- Fixed axle for the upper belt pulley of a vertical lift.
- Datum: outer face of one fork cheek. The cheeks are 6 mm thick with a 22.2 mm gap, so the other outer face is at 34.2 mm. Both have 10 mm holes.
- Between them: two ball bearings, 10 mm bore and 8 mm wide, with outer faces 20 mm apart, and a 1 mm shim on each side.
- Load: 1.3 kN across the axle at the drive's limit, shared by the bearings, plus belt pretension.
- It must go in from one side and come out again for service.
- Indoors; 60 a year.

To assemble from one side, the axle has a head at one end and a clip groove at the other. It is turned in one piece from C45 and blackened.

The 9.98 mm shank slides through the bearings and cheeks. The head is 14 mm across and 2 mm thick, so it cannot pass the 10 mm hole. The groove begins at 34.3 mm, just 0.1 mm beyond the far cheek, and is 1.05 mm wide for a standard 8 mm retaining clip. Another 3 mm of shank backs the clip, with a 1 mm chamfer to enter the holes.

Each bearing puts 650 N on the shank, 8.1 mm from the middle of its cheek. The bending stress is about 54 MPa, which leaves C45 ample strength for pretension. The groove lies outside the cheeks, away from that bending.

The model, in FreeCAD:

```python
"""Idler axle."""

import FreeCAD as App
import Part
from FreeCAD import Vector

FORK_GAP = 22.2
FORK_CHEEK = 6
AXLE_D, AXLE_HEAD, AXLE_GROOVE, AXLE_END = 9.98, (14, 2), (8, 1.05), 3
FORK_L = FORK_GAP + 2 * FORK_CHEEK


def turned(profile):
    """Revolves (diameter, z) corners about Z."""
    points = [Vector(d / 2, 0, z) for d, z in profile]
    half = Part.Face(Part.makePolygon(points + points[:1]))
    return half.revolve(Vector(0, 0, 0), Vector(0, 0, 1), 360)


def groove(d, size, middle):
    return [(d, middle - size[1] / 2), (size[0], middle - size[1] / 2), (size[0], middle + size[1] / 2), (d, middle + size[1] / 2)]


clip = FORK_L + 0.1
end = clip + AXLE_GROOVE[1] + AXLE_END
axle = turned([(0, -AXLE_HEAD[1]), (AXLE_HEAD[0], -AXLE_HEAD[1]), (AXLE_HEAD[0], 0), (AXLE_D, 0), *groove(AXLE_D, AXLE_GROOVE, clip + AXLE_GROOVE[1] / 2),
               (AXLE_D, end - 1), (AXLE_D - 2, end), (0, end)])

result = axle
Part.show(result)
```
